Floor pan of a 1.4 kg indoor toy car. Datum: ground midway between the axles; x tailward, y right, z up, in mm.
- Links, 14 wide, on 2 mm pins along x: x ±98, y ±25, z 34.6 and 58.6; up to 28 N each.
- Strut plates: x ±88, screws at y ±25, z 67.
- Battery 37 × 68 × 19, loaded from below, centre (13, 2).
- Circuit board above it: centre (13, 0), holes 32 × 64 apart, z 56.
- Drive feet: (50, -22), (68, -22), (78, 13), z 35.
- Steering pivot (-41, 0), z 31. Track rods sweep x -72 to -51 above z 28.
- Shell screws, driven from below: (-20, ±39), (67, ±33), z 100; and (-113, ±32.5), z 42.5, through the bumper's 5 mm legs at z 31.
- Charge socket: 8 mm thread, left, x 44, z 43.
- Battery's plug 24 × 6.6 × 10, centre (13, -37.4), in the same bay. Door below: two tabs at the left end, x -2.5 and 28.5; screw (27, 42).
- Power switch 12.7 × 6.6, centre (61.5, 21), worked through the floor.
- Steering case: screws (-44, -26), (-38, 21.5), z 48. Its 3 mm gear pins: (-26.5, 8.4), (-24, -5.8). Steering trimmer: clamped through the floor at (-74, 0).
- Rear cover: screws (109.5, ±19.4), z 70.8; tabs at x 110, y ±24.5 to ±31.5.
- 50,000 a year.

Nearly every neighbour stands on this piece, so one ABS moulding with a 2.2 mm floor carries all their seats.

Two fins, about 3 mm thick, hold each link pin in 1.98 mm holes. The press fit leaves only the links turning, and 28 N over two fins is about 2.3 MPa on average; the strut stands to one side, so the fin beside it may see twice that. The taller fin of each pair also takes the strut plate.

The four tall shell posts are hollow from below, so a screw and its driver reach the top at z 100. The battery's bay opens downward, and four bosses on its roof carry the board.

The track rods cost the walls: above z 28 they are cut away, and little but the floor joins nose and middle. Two posts over the bumper's sockets therefore meet the shell, which bridges the gap.

Where the mould's halves shut on each other, at the notch and the bay's left end, the faces lean 3°. Slides core the pin holes and the charge socket's hole.

The part in build123d (millimetres):

```python
"""Chassis tub. Floor, battery bay, link fins and the posts for everything inside."""

import math
from build123d import *

WALL = 2.2
DRAFT = 1.5
RIB_DRAFT = 0.6
COVE, SHUT_OFF = 1, 3  # the radius of inside corners, and the lean of faces where a mould's halves shut on each other
BOSS, PILOT, CLEAR, SCREW = 5.6, 2.0, 2.9, 2.6  # for 2.6 tapping screws
PLAY = 0.2
GLUE = 0.05
PRESS = 0.99
AXLE_X = 98
AXLE_Z = 40
LINK = 38
DROOP = 10
LINK_HALF = 7
LINK_GAP = 12
PIN = 2
PIVOT_Y = 25
FIN = 3
PIVOT_Z = AXLE_Z + LINK * math.sin(math.radians(DROOP))
FIN_IN, FIN_OUT = LINK_HALF + PLAY, LINK_HALF + PLAY + FIN
REBOUND = 6  # degrees until the lower link lands on the tub
TOWER_Z, TOWER_FIN = 67, 34
MODULE = 0.6
COARSE = 0.8
SECOND_T = 36
CLUSTER_T = 12
GEAR_PIN = 3
CASE_FEET, FOOT_Z, FOOT_HALF = [(50, -22), (68, -22), (78, 13)], 35, 4.5  # two on the case and one on the lid, which share the reaction torque
LOCK = 35
LEVER_X = -41
LEVER_Z = 31
LEVER_T = 3.6
SECTOR_T = 30
STEER_WAYS = (30, -80, -130)  # from lever to second gear, first gear and motor
STEER_TOP = 48
STEER_POSTS = [(-44, -26), (-38, 21.5)]
LEVER_SIDE = 9.5
LOCK_POST = 6.4
COIL_R = 7
COIL_WIRE = 0.8
COIL_SEAT = 1.1
TRIM_ARM = 33
TRIM_KEYS = 4
TRIM = 1.2
FLOOR, TUB_TOP, TUB_HALF, NECK_HALF = 24, 56, 52, 21.5
FLOOR_TOP = FLOOR + WALL
TUB_PLAN = [(-66, NECK_HALF - 4), (-54, 41), (-31, 41), (-23, TUB_HALF), (58, TUB_HALF), (76, 38), (76, NECK_HALF - 4)]
BAY_X, BAY_L, BAY_Y, BAY_TOP = 13, 38, (-41.5, 37), 47  # the pack's plug lies at the left end, just behind the door
DOOR_SCREW, DOOR_TABS, COVER_POST = (27, 42), (-2.5, 28.5), (109.5, 19.4)
TAB_W = 5
DOOR_THREAD = 5.5
PACK = (37, 68, 19)
PACK_Y = 2
SHELL_POSTS = [(x, s * y) for x, y in ((-20, 39), (67, 33)) for s in (-1, 1)]
SHELL_POST, POST_TOP = 9.8, 100
POWER_BOARD = (40, 72)
POWER_Z = 56
BOARD_INSET = 4
SWITCH_AT, JACK_X, JACK_Z = (61.5, 21), 44, 43  # the charge socket is in the left wall, under the shell's skirt
SWITCH_BODY = (12.7, 6.6, 6.4)
HOOP_D, HOOP_Z, HOOP_X, HOOP_LEG, HOOP_BEND = 5, 31, -120, 12, (52, 14, 44)  # side angle, side radius, front radius
SOCKET_HALF = 5.3
HOOP_PIN = 7
HOOP_BOSS = 42.5
NOSE_POST = 6.6
GUSSET = 3
HOOP_SPREAD = 0.7  # the sockets are this much wider than high, for the scatter of the bent hoop's span
HOOP_Y = HOOP_BEND[1] * (1 - math.cos(math.radians(HOOP_BEND[0]))) + HOOP_BEND[2] * math.cos(math.radians(HOOP_BEND[0]))
COVER_X = (110, 134)
COVER_Z = (36, 73)
COVER_TAB = (24.5, 31.5, 28.8)
LEDGE_TOP = 32.4
SUB = Mode.SUBTRACT


def polar(r, degrees, origin=(0, 0)):
    return origin[0] + r * math.cos(math.radians(degrees)), origin[1] + r * math.sin(math.radians(degrees))


def tan(degrees):
    return math.tan(math.radians(degrees))


def XY(z):
    return Plane.XY.offset(z)


def YZ(x):
    return Plane.YZ.offset(x)


def XZ(y):
    """Sketches in x and z; its normal points to -y."""
    return Plane.XZ.offset(-y)


def rod(d, a, b, draft=0.0, mode=Mode.ADD):
    """A round boss or pin from a to b, d across at a and narrower toward b by the draft."""
    way = Vector(b) - Vector(a)
    plane = Plane(a, z_dir=way)
    add(Solid.make_cone(d / 2, d / 2 - way.length * tan(draft), way.length, plane) if draft else Solid.make_cylinder(d / 2, way.length, plane), mode=mode)


def bore(d, a, b, draft=0.0):
    rod(d, a, b, draft, SUB)


def screw_boss(top, root, d=BOSS, depth=None):
    """A boss for a tapping screw, cored from its top."""
    rod(d, top, root, -RIB_DRAFT)
    way = Vector(root) - Vector(top)
    bore(PILOT + 0.1, top, Vector(top) + way.normalized() * (depth or way.length), RIB_DRAFT)


def outline(plane, points, r=0.0):
    """A closed figure of straight lines, its corners rounded by r; a point's third number rounds that corner alone."""
    plain = [point[:2] for point in points]
    face = Face(Wire.make_polygon(plain))
    face = face if face.normal_at().Z > 0 else Face(Wire.make_polygon(plain[::-1]))
    for u, v, radius in (point for point in points if len(point) == 3):
        face = face.fillet_2d(radius, face.vertices().sort_by_distance((u, v, 0))[:1])
    return plane * (face.fillet_2d(r, face.vertices()) if r else face)


def oblong(plane, u0, u1, v0, v1, r=0.0):
    return outline(plane, [(min(u0, u1), min(v0, v1)), (max(u0, u1), min(v0, v1)), (max(u0, u1), max(v0, v1)), (min(u0, u1), max(v0, v1))], r)


def spun(points, mode=Mode.ADD, plane=Plane.XZ, r=0.0):
    """Revolves a figure of (radius, height) points about the plane's second axis."""
    revolve(outline(plane, points, r), Axis(plane.origin, plane.y_dir), mode=mode)


def coved_boss(d, top, root, draft=RIB_DRAFT):
    """A round boss, d across at its top, that runs into the wall at its root with a radius."""
    way = Vector(top) - Vector(root)
    r, side = d / 2 + way.length * tan(draft), Plane(root, z_dir=way).x_dir
    toe = r + 1.1 * COVE
    spun([(0, -0.5), (toe, -0.5), (toe, 0), (r, 0, COVE), (d / 2, way.length), (0, way.length)], plane=Plane(root, x_dir=side, z_dir=side.cross(way)))


PIN_SEAT = PIN * PRESS
PIN_HEAD = 3.4
FIRST_W, FIRST_L, SECOND_W, SECOND_L = 3.5, 5.5, 4, 7
STEER_SECOND = polar(COARSE * (SECTOR_T + CLUSTER_T) / 2, STEER_WAYS[0], (LEVER_X, 0))
STEER_FIRST = polar(MODULE * (SECOND_T + CLUSTER_T) / 2, STEER_WAYS[1], STEER_SECOND)
STEER_SEATS = [(STEER_FIRST, 42.5, FIRST_W, FIRST_L, 28.8), (STEER_SECOND, 37.5, SECOND_W, SECOND_L, 25.6)]  # place, the wheel's face, its width, the pinion's length, the pin's foot


def swung(origin, arm, degrees):
    return polar(math.hypot(*arm), math.degrees(math.atan2(arm[1], arm[0])) + degrees, origin)


def corners(size, centre):
    return [(centre + a * (size[0] / 2 - BOARD_INSET), b * (size[1] / 2 - BOARD_INSET)) for a in (-1, 1) for b in (-1, 1)]


def belly(inset):
    """The wide middle of the tub, with its rounded bilge."""
    plan = outline(XY(TUB_TOP), TUB_PLAN + [(x, -y) for x, y in TUB_PLAN[::-1]], 8.5)
    with BuildPart() as pan:
        extrude(offset(plan, -inset, mode=Mode.PRIVATE) if inset else plan, FLOOR + inset - TUB_TOP, taper=DRAFT)
        fillet(pan.edges().group_by(Axis.Z)[0], 7 - inset)
    return pan.part


NECK_END = AXLE_X - FIN_OUT - 0.5 - COVE
REST_Y = 32  # where the lower link lands at full rebound
REST_Z = PIVOT_Z - LINK_GAP - (REST_Y - PIVOT_Y) * tan(DROOP + REBOUND) - 2 / math.cos(math.radians(DROOP + REBOUND))


def axle_fins():
    """About the rear axle, on the right: two fins for the link pins, the taller one for the tower, and the rebound stop."""
    with BuildPart() as fins:
        extrude(oblong(XY(FLOOR), NECK_END - AXLE_X, FIN_OUT + 0.5, NECK_HALF - 3, TOWER_FIN + 0.2), WALL)
        inner, outer, toe = REST_Y - 2, REST_Y, 1.1 * COVE
        wall = [(NECK_HALF - 1, FLOOR), (NECK_HALF - 1, FLOOR_TOP + toe), (NECK_HALF + 0.3, FLOOR_TOP + toe), (NECK_HALF + 0.3, FLOOR_TOP, COVE)]
        stop = [(inner, FLOOR_TOP, COVE), (inner, REST_Z), (outer, REST_Z), (outer, FLOOR_TOP, COVE), (outer + toe, FLOOR_TOP), (outer + toe, FLOOR)]
        extrude(outline(YZ(0), wall + stop), FIN_IN, both=True)
        for way, top, wide in ((1, PIVOT_Z + LINK_GAP + 4, PIVOT_Y + 4.5), (-1, TOWER_Z + 4, TOWER_FIN)):
            extrude(oblong(XY(FLOOR_TOP), way * (FIN_IN - 0.1), way * (FIN_OUT + 0.35), NECK_HALF - 2, wide), top - FLOOR_TOP, taper=0.52)
            root = [(FIN_IN + 1, FLOOR), (FIN_IN + 1, FLOOR_TOP + toe), (FIN_IN - 0.05, FLOOR_TOP + toe), (FIN_IN - 0.05, FLOOR_TOP, COVE), (0, FLOOR_TOP), (0, FLOOR)]
            extrude(outline(XZ(wide - 0.1), [(way * u, *rest) for u, *rest in root]), wide - NECK_HALF)
        for z in (-LINK_GAP, LINK_GAP):
            bore(PIN_SEAT, (-12, PIVOT_Y, PIVOT_Z + z), (12, PIVOT_Y, PIVOT_Z + z))
        bore(CLEAR, (0, PIVOT_Y, TOWER_Z), (-12, PIVOT_Y, TOWER_Z))
    right = fins.part.moved(Pos(AXLE_X, 0, 0))
    rear = [right, right.mirror(Plane.XZ)]
    return rear + [pair.mirror(Plane.YZ) for pair in rear]


HOOP_SCREWS = [(HOOP_X + HOOP_PIN, s * HOOP_Y) for s in (-1, 1)]
JACK_HOLE, PIN_WAY = 8.2, PIN_HEAD + 0.6


def tub_posts():
    """All that stands on the floor, and the holes in it."""
    with BuildPart() as posts:
        for at in SHELL_POSTS[:2]:
            coved_boss(SHELL_POST, (*at, POST_TOP), (*at, FLOOR_TOP), 0.55)
        for at in SHELL_POSTS[2:]:  # these two grow out of the bilge
            rod(SHELL_POST, (*at, POST_TOP), (*at, FLOOR + 1), -0.55)
        for x, y in CASE_FEET[::2]:  # two forks locate the drive by its feet
            extrude(oblong(XY(FLOOR + 1), x - FOOT_HALF - 1.8, x + FOOT_HALF + 1.8, y + 1.2, y + 2.7), FOOT_Z + 1 - FLOOR, taper=RIB_DRAFT)
            extrude(oblong(XY(FOOT_Z - 0.15), x - FOOT_HALF - 0.05, x + FOOT_HALF + 0.05, y - 4, y + 4), 3, taper=-RIB_DRAFT, mode=SUB)
        for at, top in [(at, FOOT_Z) for at in CASE_FEET] + [((LEVER_X, 0), LEVER_Z - 0.1)]:
            screw_boss((*at, top), (*at, FLOOR + 1), depth=top - FLOOR - 1.2)
        for at in STEER_POSTS:
            coved_boss(BOSS, (*at, STEER_TOP), (*at, FLOOR_TOP))
            bore(PILOT + 0.1, (*at, STEER_TOP), (*at, STEER_TOP - 20), RIB_DRAFT)
        for at, face, _, length, _ in STEER_SEATS:
            coved_boss(6.2, (*at, face - length - PLAY), (*at, FLOOR_TOP), 1)
        arbor, seat = 0.88 * (COIL_R - COIL_WIRE / 2), FLOOR_TOP + COIL_SEAT  # for the centring spring; its top steadies the lever
        spun([(4.4, FLOOR + 1), (COIL_R + 1, FLOOR + 1), (COIL_R + 1, seat), (arbor, seat), (arbor - 0.05, LEVER_Z - 0.1), (4.5, LEVER_Z - 0.1)], plane=Plane((LEVER_X, 0, 0), x_dir=(1, 0, 0), z_dir=(0, -1, 0)))
        for s in (-1, 1):
            lock = swung((LEVER_X, 0), (-18, s * (LEVER_SIDE + LOCK_POST / 2 + 0.03)), -s * LOCK)
            screw_boss((*lock, LEVER_Z + LEVER_T), (*lock, FLOOR + 1), LOCK_POST, 8)
            screw_boss((COVER_POST[0], s * COVER_POST[1], COVER_Z[1] - WALL), (COVER_POST[0], s * COVER_POST[1], FLOOR), 2 * SCREW, 8)
        rod(BOSS + 1, (*DOOR_SCREW, FLOOR + 1), (*DOOR_SCREW, FLOOR + 2 * DOOR_THREAD + 3), 1)
    with BuildPart() as holes:
        for at in SHELL_POSTS:
            rod(7.4, (*at, FLOOR), (*at, POST_TOP - WALL), 0.55)
            rod(CLEAR, (*at, POST_TOP - 3), (*at, POST_TOP))
        for at, face, _, _, end in STEER_SEATS:
            rod(GEAR_PIN * PRESS, (*at, end), (*at, face))
        for s in (-1, 1):  # cores the foot of the rear cover's post
            rod(2.8, (COVER_POST[0] + 0.3, s * (COVER_POST[1] + 1), FLOOR), (COVER_POST[0] + 0.3, s * (COVER_POST[1] + 1), LEDGE_TOP - 1), 1)
        rod(CLEAR + 0.1, (*DOOR_SCREW, FLOOR), (*DOOR_SCREW, FLOOR + DOOR_THREAD), RIB_DRAFT)
        rod(PILOT, (*DOOR_SCREW, FLOOR), (*DOOR_SCREW, FLOOR + 2 * DOOR_THREAD + 1.2))
        for at in HOOP_SCREWS:
            for d, top in ((5.4, FLOOR_TOP), (CLEAR, HOOP_BOSS)):
                rod(d, (*at, FLOOR), (*at, top))
        rod(PILOT, (LEVER_X, 0, FLOOR), (LEVER_X, 0, LEVER_Z))
        with BuildSketch(XY(FLOOR)):
            with Locations((LEVER_X - TRIM_ARM, 0)):
                SlotOverall(2 * (TRIM_KEYS + TRIM) + CLEAR - PLAY, CLEAR, rotation=90)
        extrude(amount=WALL)
        rod(JACK_HOLE, (JACK_X, 2 * WALL - TUB_HALF, JACK_Z), (JACK_X, -TUB_HALF, JACK_Z))
        extrude(oblong(XY(FLOOR), SWITCH_AT[0] - 3.6, SWITCH_AT[0] + 3.6, SWITCH_AT[1] - 2, SWITCH_AT[1] + 2), WALL)
    return posts.part, holes.part


def bay_block(wall):
    """The battery's room, or what lies a wall outside it. Its left end leans, as the tool shuts on it in the two windows."""
    left, top = BAY_Y[0] - wall, BAY_TOP + wall
    with BuildPart() as block:
        extrude(oblong(XY(FLOOR), BAY_X - BAY_L / 2 - wall, BAY_X + BAY_L / 2 + wall, left, BAY_Y[1] + wall), top - FLOOR, taper=RIB_DRAFT)
        extrude(outline(YZ(BAY_X), [(left, FLOOR), (left + (top - FLOOR) * tan(SHUT_OFF), top), (left, top)]), BAY_L, both=True, mode=SUB)
        fillet(block.edges() - block.edges().group_by(Axis.Z)[0], COVE + wall / 2)
    return block.part


def bay_room():
    with BuildPart() as room:
        add(bay_block(0))
        extrude(oblong(XY(BAY_TOP - 8), BAY_X - 4, BAY_X + 4, PACK_Y - PACK[1] / 2 - 2.4, PACK_Y - PACK[1] / 2 - 0.6), 9, taper=-RIB_DRAFT, mode=SUB)  # stops the pack
    return room.part


def neck():
    with BuildPart() as channel:
        extrude(oblong(XY(TUB_TOP), -NECK_END - 1, NECK_END + 1, -NECK_HALF, NECK_HALF), FLOOR - TUB_TOP, taper=RIB_DRAFT)
    return channel.part


def tub_middle():
    """The stretch between the axles, where the walls are drafted downward; it ends in two leaning steps."""
    top = NECK_END - (TUB_TOP - FLOOR) * tan(SHUT_OFF)
    with BuildPart() as middle:
        extrude(outline(XZ(0), [(-NECK_END, FLOOR), (NECK_END, FLOOR), (top, TUB_TOP), (-top, TUB_TOP)]), 2 * TUB_HALF, both=True)
    return middle.part


def track_rod_notch():
    with BuildPart() as notch:
        extrude(oblong(XY(28), -72.6, -50.4, -45, 45), TUB_TOP - 28, taper=-SHUT_OFF)
    return notch.part


def tub_pan():
    nose, tail = HOOP_X, AXLE_X + FIN_OUT
    with BuildPart() as pan:
        add(belly(0))
        add(neck())
        with BuildPart():  # both ends are drafted upward, like the fins that stand there
            extrude(oblong(XY(FLOOR), nose - 0.35, tail + 0.35, -NECK_HALF - 0.36, NECK_HALF + 0.36), TUB_TOP - FLOOR, taper=RIB_DRAFT)
            add(tub_middle(), mode=SUB)
        add(belly(WALL), mode=SUB)
        with BuildPart(mode=SUB) as channel:
            extrude(oblong(XY(TUB_TOP), nose + WALL, tail + 5, WALL - NECK_HALF, NECK_HALF - WALL), FLOOR_TOP - TUB_TOP, taper=RIB_DRAFT)
            fillet(channel.edges() - channel.edges().group_by(Axis.Z)[-1], COVE)
        add(track_rod_notch(), mode=SUB)
        cup, low = FIN_OUT - 1, 39  # the notch for the drive cups
        extrude(outline(XZ(0), [(AXLE_X - cup, TUB_TOP), (AXLE_X - cup + 0.4, low), (AXLE_X + cup - 0.4, low), (AXLE_X + cup, TUB_TOP)]), 45, both=True, mode=SUB)
        extrude(oblong(XY(FLOOR), nose - 0.1, -AXLE_X - FIN_IN, -HOOP_Y - SOCKET_HALF - 0.1, HOOP_Y + SOCKET_HALF + 0.1), WALL)
        for s in (-1, 1):
            extrude(oblong(XY(FLOOR_TOP), nose, -AXLE_X - FIN_IN - 0.1, s * (HOOP_Y - SOCKET_HALF), s * (HOOP_Y + SOCKET_HALF)), HOOP_Z + SOCKET_HALF - FLOOR_TOP, taper=RIB_DRAFT)
            coved_boss(NOSE_POST, (nose + HOOP_PIN, s * HOOP_Y, HOOP_BOSS), (nose + HOOP_PIN, s * HOOP_Y, HOOP_Z + SOCKET_HALF))
            # The nose wall runs on as a gusset to the front of each socket, and the fin holds its back
            loft([oblong(XY(z), nose + 0.1 + lean, nose + GUSSET - lean, s * (NECK_HALF - 1), s * y) for z, y, lean in ((FLOOR_TOP, HOOP_Y + SOCKET_HALF - 1, 0), (TUB_TOP - 3, NECK_HALF + 2, 0.3))])
            bore(PIN_WAY, (nose - 1, s * PIVOT_Y, PIVOT_Z - LINK_GAP), (nose + 4, s * PIVOT_Y, PIVOT_Z - LINK_GAP))
            extrude(oblong(XY(FLOOR), tail - 0.7, COVER_X[0] + 2 * WALL + 0.4, s * (NECK_HALF - 0.5), s * (COVER_TAB[1] + 1.5)), LEDGE_TOP - FLOOR, taper=1)  # takes the rear cover's tab
            extrude(oblong(XY(LEDGE_TOP), COVER_X[0] - 0.15, COVER_X[0] + WALL + 0.15, s * (COVER_TAB[0] - 1.2), s * 40), COVER_TAB[2] - 0.3 - LEDGE_TOP, taper=RIB_DRAFT, mode=SUB)
    return pan.part


def hoop_sockets():
    """The floors of the two oval sockets."""
    with BuildSketch(YZ(HOOP_X + HOOP_LEG)) as ovals:
        with Locations((-HOOP_Y, HOOP_Z), (HOOP_Y, HOOP_Z)):
            SlotCenterToCenter(HOOP_SPREAD, HOOP_D + 2 * GLUE)
    return ovals.sketch


posts, holes = tub_posts()
(x, y), long, wide = SWITCH_AT, SWITCH_BODY[0] / 2, SWITCH_BODY[1] / 2
with BuildPart() as bay:
    add(bay_block(WALL))
    toe = WALL + COVE + 0.1
    extrude(oblong(XY(FLOOR_TOP), BAY_X - BAY_L / 2 - toe, BAY_X + BAY_L / 2 + toe, BAY_Y[0] - toe, BAY_Y[1] + toe, toe), -1)
    fillet(bay.faces().filter_by(Plane.XY).sort_by(Axis.Z)[-2].inner_wires().edges(), COVE)
    for at in corners(POWER_BOARD, BAY_X):
        screw_boss((*at, POWER_Z), (*at, BAY_TOP + 1), depth=7.2)
    for at in DOOR_TABS:  # for the door's tabs and the pack's lead
        extrude(oblong(XY(BAY_TOP + WALL), at - TAB_W / 2 - 0.7, at + TAB_W / 2 + 0.7, BAY_Y[0] - 4, BAY_Y[0] + 4.2), FLOOR - BAY_TOP - WALL, taper=RIB_DRAFT, mode=SUB)
with BuildPart() as cradle:  # for the switch
    extrude(oblong(XY(FLOOR_TOP), x - long - 1.8, x + long + 1.8, y - wide - 1.8, y + wide + 1.8, COVE), 5, taper=RIB_DRAFT)
    extrude(oblong(XY(FLOOR_TOP), x - long - 3, x + long + 3, y - wide - 3, y + wide + 3), -1)
    fillet(cradle.faces().filter_by(Plane.XY).sort_by(Axis.Z)[-2].inner_wires().edges(), COVE)
    extrude(oblong(XY(FLOOR_TOP + 5), x - long - 0.1, x + long + 0.1, y - wide - 0.1, y + wide + 0.1), -5, taper=RIB_DRAFT, mode=SUB)
with BuildPart() as sockets:
    extrude(hoop_sockets(), -HOOP_LEG)
with BuildPart() as tub:
    add([tub_pan(), bay.part, cradle.part, posts, *axle_fins()])
    add([holes, bay_room(), sockets.part], mode=SUB)
    # The walls run with a radius into the hoop's gussets, the belly and the fins, but for where the links' eyes turn
    upright = [(x, s * NECK_HALF, AXLE_Z) for x in (HOOP_X + GUSSET, -AXLE_X - FIN_OUT, FIN_OUT - AXLE_X, TUB_PLAN[-1][0], AXLE_X - FIN_OUT) for s in (-1, 1)]
    fillet([min(tub.edges(), key=lambda edge: (edge @ 0.5 - Vector(at)).length) for at in upright], COVE)

result = tub.part
```
